Compressed air at 35 bar has to pass from a fixed pipe into a drilling spindle that turns at about 10 rpm. The spindle ends in a hardened sleeve, 140 mm outside, that stands 176 mm out from the mounting face of a bearing housing. That face has six M12 threads, 22 deep, on a 268 mm circle. Below it the housing has a bore of 240 mm, and 25 mm down lies the outer ring of a roller bearing, which needs an end stop. A lock nut of 195 mm turns inside this space. An oil seal and an air packing, both 140 x 170 mm, 15 and 30 wide, run on the sleeve. The pipe's flange is 230 mm, with eight screws on a 200 mm circle. Leaking air must never reach the oil. Eight a year.

Everything here is round and has to share the sleeve's axis, so the body is turned from S355. A spigot of 239.9, 25 long, centres it in the housing and stops the bearing's outer ring. Its 210 bore clears the nut.

The oil seal sits in front and the air packing at the far end, in a pocket 45 deep. Between them a land of 140.6 leaves 0.3 around the sleeve. An 8 mm hole leads down out of this space, so air that passes the packing escapes before it meets the oil seal.

On the sleeve's 140 mm the pressure pushes the swivel off with 3.5 x 15,400 = 54 kN. Six M12 screws through the 294 flange take 9 kN each. The body is 230, like the pipe's flange, with eight M12 threads in its end.

The model, in OpenSCAD:

```openscad
// Air swivel. Its spigot holds the rear bearing's outer ring.

$fn = 192;

CASE_X = 1740;
CASE_T = 160;
BACK_T = 60;
BACK_X = CASE_X + CASE_T;
MOTOR_X = BACK_X + BACK_T;
REAR_BEARING = [160, 240, 38];
REAR_SEAL = [140, 170, 15];
PACKING = [140, 170, 30];
SLEEVE = [140, 175];
PACKING_DEPTH = 45;
PACKING_GAP = 0.3;
SPACER_STEPS = [[212, 6], [190, 7]];
SPIGOT_L = 10;
SPIGOT_PLAY = 0.1;
HOUSING_T = 60;
HOUSING_BORE = 220;
REAR_X = MOTOR_X - SPIGOT_L + SPACER_STEPS[1][1];
REAR_SEAT = MOTOR_X + HOUSING_T - REAR_X;
SWIVEL_D = 230;
SWIVEL_L = 180;
SWIVEL_FLANGE = [294, 20];
SWIVEL_PCD = 268;
SWIVEL_BOLTS = 6;
PIPE_FLANGE = [SWIVEL_D, 20, 200, 14];
FLANGE_BOLTS = 8;

spigot = REAR_SEAT - REAR_BEARING[2];
land = SWIVEL_L - SPIGOT_L - REAR_SEAL[2] - PACKING_DEPTH;
eps = 0.01;

// Length of the first n steps.
function run(steps, n) = n == 0 ? 0 : steps[n - 1][1] + run(steps, n - 1);

function reversed(points) = [for (i = [len(points) - 1 : -1 : 0]) points[i]];

// Corners [radius, z] of a run of [diameter, length] steps, with a lead-in on each open edge; lead is negative in a bore.
function stepped(steps, start = 0, lead = 1) = [
    for (i = [0 : len(steps) - 1])
        let (
            d = steps[i][0],
            r = d / 2,
            low = start + run(steps, i),
            high = low + steps[i][1],
            open_low = i == 0 || (d - steps[i - 1][0]) * lead > 0,
            open_high = i == len(steps) - 1 || (d - steps[i + 1][0]) * lead > 0
        )
        each concat(
            open_low ? [[r - lead, low], [r, low + abs(lead)]] : [[r, low]],
            open_high ? [[r, high - abs(lead)], [r - lead, high]] : [[r, high]]
        )
];

module turned(outside, bore, start = 0, lead = 1) {
    rotate_extrude()
        polygon(concat(stepped(outside, start, lead), reversed(stepped(bore, start, -lead))));
}

module circle_of(diameter, count, first = 0) {
    for (k = [0 : count - 1])
        rotate([0, 0, first + 360 * k / count])
            translate([diameter / 2, 0, 0])
                children();
}

difference() {
    turned(
        [
            [REAR_BEARING[1] - 2 * SPIGOT_PLAY + SPIGOT_PLAY, spigot],
            SWIVEL_FLANGE,
            [SWIVEL_D, SWIVEL_L - SWIVEL_FLANGE[1]]
        ],
        [
            [HOUSING_BORE - 10, spigot + SPIGOT_L],
            [REAR_SEAL[1], REAR_SEAL[2]],
            [SLEEVE[0] + 2 * PACKING_GAP, land],
            [PACKING[1], PACKING_DEPTH]
        ],
        -spigot
    );

    circle_of(SWIVEL_PCD, SWIVEL_BOLTS)
        translate([0, 0, -spigot - eps])
            cylinder(d = 13.5, h = spigot + SWIVEL_L + 2 * eps);

    circle_of(PIPE_FLANGE[2], FLANGE_BOLTS, 180 / FLANGE_BOLTS)
        translate([0, 0, SWIVEL_L - 22])
            cylinder(d = 12, h = 22 + eps);

    // air that passes the packing leaves here, not by the gear case
    translate([0, 0, SWIVEL_L / 2])
        rotate([90, 0, 0])
            cylinder(d = 8, h = SWIVEL_D);
}
```
